Beside an autosampler's carousel, this wall encloses the injection valve's space but leaves the valve within reach. From the instrument's centre line, the bulkhead's front and the deck, the carousel has its axis 203 mm forward and 129 mm radius; a moving air hose reaches 12 mm right; the valve's 50 mm mount is centred 38 mm right and 174 mm up, over a drip tray from 14 to 86 mm right at heights 125 to 199; a lid lies at 275.5 mm. A side cover's lip, 131 to 140 mm right, has its back 119 mm forward, the bulkhead has M3 clearance holes 25 mm right at heights 13, 113 and 258, and a capillary guide needs an M3 thread 116 mm right, 139 up, and a slot for its 1.5 x 8 mm tongue 129 mm right, 63 up; solvent may splash the 400 made a year.

The wall has to thread its way between a round tray, a moving hose and the valve, and close against a cover. One strip of 1.5 mm steel with four bends does it, laser-cut, folded and powder-coated.

From a flange on the bulkhead it runs forward 14 mm right of centre, 2 mm clear of the hose. It turns right, slants forward past the carousel, and ends in a flat front behind the cover's lip. The slant keeps 3.9 mm from the tray, where a square corner would cut into it.

A window from 125 to 200 mm above the deck takes away everything left of 88 mm. It makes room for the drip tray and the valve's mount, which would otherwise cut through the side wall. The tray's floor lies on the window's lower edge with no gap, and the play in the screw holes takes up the powder coat. The parts above and below stay joined by a bent strip about 58 mm wide, and the upper part has its own fixing hole in the flange.

Pressed-in M3 nuts take the screws, and a 2.2 x 8.8 mm slot the guide's tongue.

CAD program (build123d, mm):

```python
"""Cabinet. The origin is on the bench under the middle of the instrument's front, x to the right, y to the rear: the bulkhead's front is at y = 356, the deck at z = 137."""

from math import cos, radians, sin
from build123d import *

DEPTH = 560
CHASSIS = 1.5
SKIN = 1
FLOOR = 10
DECK = 137
EAVE = 415
PLINTH_HALF = 130
SPACER = 10
CLINCH_HOLE = 4.2
CABINET, BULKHEAD, BACK = 236, 356, DEPTH + SPACER + CHASSIS  # depths of the three upright walls
BEHIND = BULKHEAD + CHASSIS
HATCH_Y = (74, 325)
HATCH_LAP = 6
CABINET_PLAN = [(14, BULKHEAD), (14, 289), (63, 289), (103, CABINET + SKIN), (137, CABINET + SKIN)]
NICHE_X, NICHE_LOW, NICHE_HIGH = 88, 262, 337
TONGUE_Z = 200
LID = EAVE - SKIN
HINGE_X = (-102, 102)
SLOT_Y = 228
STUD_Z = 204
TRAY_Y = 153
BRIDGE = 86
ARM_X = -25
SYRINGE_X = -94
SYRINGE_Y = 336
SELECTOR_HALF = 15
BRACKET = 2.5
CLIP_X = -23
UP, DOWN, LEFT, RIGHT, FRONT, REAR = (0, 0, 1), (0, 0, -1), (-1, 0, 0), (1, 0, 0), (0, -1, 0), (0, 1, 0)
HANG = (Align.CENTER, Align.CENTER, Align.MAX)
CUT = Mode.SUBTRACT


def facing(way, points):
    """Places whose z points out of the work."""
    return [Plane(p, z_dir=way).location for p in points]


def polar(r, angle, z=0):
    return r * cos(radians(angle)), r * sin(radians(angle)), z


def on(place, places):
    return [place * p for p in places]


TRAY = Pos(0, TRAY_Y, 0)
CLIPS = [Plane((CLIP_X, BULKHEAD, z), way, FRONT).location for z, way in ((406, LEFT), (347, RIGHT))]  # for the buffer tube and the needle unit's leads
BRIDGE_SCREWS = (facing(RIGHT, [(PLINTH_HALF, y, 35) for y in (30, 224)]) + facing(LEFT, [(-PLINTH_HALF, y, 35) for y in (30, 295)]))
HATCH_SCREWS = facing(DOWN, [(x, y, FLOOR - SKIN) for x in (-90, 76) for y in (HATCH_Y[0] - HATCH_LAP, HATCH_Y[1] + HATCH_LAP)])
BULKHEAD_SCREWS = facing(DOWN, [(x, 368, FLOOR) for x in (-100, 0, 100)])
REAR_SCREWS = facing(DOWN, [(x, 556, FLOOR) for x in (-100, 0, 100)])
COVER_SCREWS = {s: facing(FRONT, [(s * 130.8, BULKHEAD - SKIN, z) for z in (171, 279, 387)]) for s in (-1, 1)}  # their nuts clear the bend
SILL_SCREWS = {s: facing(DOWN, [(s * 119, y, FLOOR - SKIN) for y in (400, 530)]) for s in (-1, 1)}
TOP_SCREWS = (facing(FRONT, [(x, BULKHEAD - SKIN, 432) for x in (-61, 61)]) + facing(REAR, [(x, DEPTH, 436.8) for x in (-90, 90)]))
TIE_SCREWS = {s: facing(REAR, [(s * 131, BACK, 400)]) for s in (-1, 1)}  # hold the side covers' rear corners
VALVE_COVER_SCREWS = facing(UP, [(132, y, EAVE) for y in (266, 324)]) + facing(DOWN, [(119, 295, FLOOR - SKIN)])
CABINET_SCREWS = facing(REAR, [(25, BEHIND, z) for z in (150, 250, 395)])
LID_SCREWS = facing(REAR, [(x, BEHIND, 404) for x in (55, 110)])
DRIP_SCREWS = facing(FRONT, [(76, BULKHEAD - SKIN, z) for z in (276, 326)])
GUIDE_SCREW = facing(FRONT, [(116, CABINET + SKIN - CHASSIS, 276)])
GUIDE_STUD = facing(RIGHT, [(130, SLOT_Y - 1, STUD_Z)])
HINGE_SCREWS = facing(FRONT, [(x + dx, BULKHEAD - 3, 434) for x in HINGE_X for dx in (-13, 13)])
HOUSING_SCREWS = facing(UP, [polar(20, a, BRIDGE + 3) for a in (30, 150, 270)])
SHELF_SCREWS = facing(FRONT, [(ARM_X + x, BULKHEAD, 150) for x in (-8, 8)])
FEED_SCREWS = facing(FRONT, [(SYRINGE_X + x, BULKHEAD, 151) for x in (-22, 22)])
BEZEL_SCREWS = facing(FRONT, [(SYRINGE_X + x, BULKHEAD - CHASSIS, 222) for x in (-7, 7)])
SELECTOR_SCREWS = facing(FRONT, [(SYRINGE_X + x, SYRINGE_Y - SELECTOR_HALF, 312) for x in (-10, 10)])
BRACKET_SCREWS = facing(REAR, [(SYRINGE_X + x, BEHIND, 327) for x in (-21, 21)])


def behind(screws, grip):
    return [p * Pos(0, 0, -grip) * Rot(180, 0, 0) for p in screws]


CLINCH = {
    "Plinth": behind(SILL_SCREWS[-1] + SILL_SCREWS[1] + VALVE_COVER_SCREWS[2:] + HATCH_SCREWS, SKIN + CHASSIS),
    "Bridge": behind(BRIDGE_SCREWS, 2 * CHASSIS) + behind(on(TRAY, HOUSING_SCREWS), 3 + CHASSIS),
    "Bulkhead": behind(BULKHEAD_SCREWS, 2 * CHASSIS) + behind(COVER_SCREWS[-1] + COVER_SCREWS[1] + TOP_SCREWS[:2] + DRIP_SCREWS, SKIN + CHASSIS)
    + behind(HINGE_SCREWS, 3 + CHASSIS) + behind(CLIPS, CHASSIS) + behind(SELECTOR_SCREWS, BEHIND - SYRINGE_Y + SELECTOR_HALF),
    "Rear panel": behind(REAR_SCREWS, 2 * CHASSIS) + behind(TOP_SCREWS[2:], SKIN + CHASSIS),
    "Left cover": behind(TIE_SCREWS[-1], BACK - DEPTH + SKIN),
    "Right cover": behind(TIE_SCREWS[1], BACK - DEPTH + SKIN),
    "Cabinet": behind(CABINET_SCREWS + GUIDE_SCREW, 2 * CHASSIS),
    "Cabinet lid": behind(LID_SCREWS, 2 * CHASSIS) + behind(VALVE_COVER_SCREWS[:2], SKIN + CHASSIS),
    "Capillary guide": behind(GUIDE_STUD, CHASSIS),
    "Motor shelf": behind(SHELF_SCREWS, 2 * CHASSIS),
    "Feed frame": behind(FEED_SCREWS, 2 * CHASSIS) + behind(BEZEL_SCREWS, 3 * CHASSIS),
    "Bottle bracket": behind(BRACKET_SCREWS, CHASSIS + BRACKET),
}


def drill(places, d, depth=8):
    with Locations(*places):
        Cylinder(d / 2, depth, align=HANG, mode=CUT)


def clinch_holes(host):
    drill(CLINCH[host], CLINCH_HOLE, 3)


with BuildPart() as cabinet:
    with BuildSketch(Plane.XY.offset(DECK + 0.3)):
        face = Wire.make_polygon([(32, BULKHEAD), *CABINET_PLAN], close=False)
        middle = face.offset_2d(CHASSIS / 2, Kind.INTERSECTION, Side.LEFT, closed=False)
        middle = middle.fillet_2d(1.5 * CHASSIS, [v for v in middle.vertices() if 12 < v.X < 120 and abs(v.X - 32) > 1])
        add(Face(middle.offset_2d(CHASSIS / 2, side=Side.RIGHT, closed=False).offset_2d(CHASSIS, side=Side.LEFT)))
    extrude(amount=LID - CHASSIS - DECK - 0.3, dir=UP)
    a, b = Vector(CABINET_PLAN[2]), Vector(CABINET_PLAN[3])
    with Locations(Plane(a + (b - a) * ((NICHE_X - a.X) / (b.X - a.X)) + (0, 0, NICHE_LOW), a - b, UP)):
        Box(200, 200, NICHE_HIGH - NICHE_LOW, align=(Align.MIN, Align.CENTER, Align.MIN), mode=CUT)
    with Locations((GUIDE_STUD[0].position.X - CHASSIS / 2, CABINET, TONGUE_Z)):
        Box(CHASSIS + 0.7, 8, 8.8, mode=CUT)
    clinch_holes("Cabinet")

result = cabinet.part
```
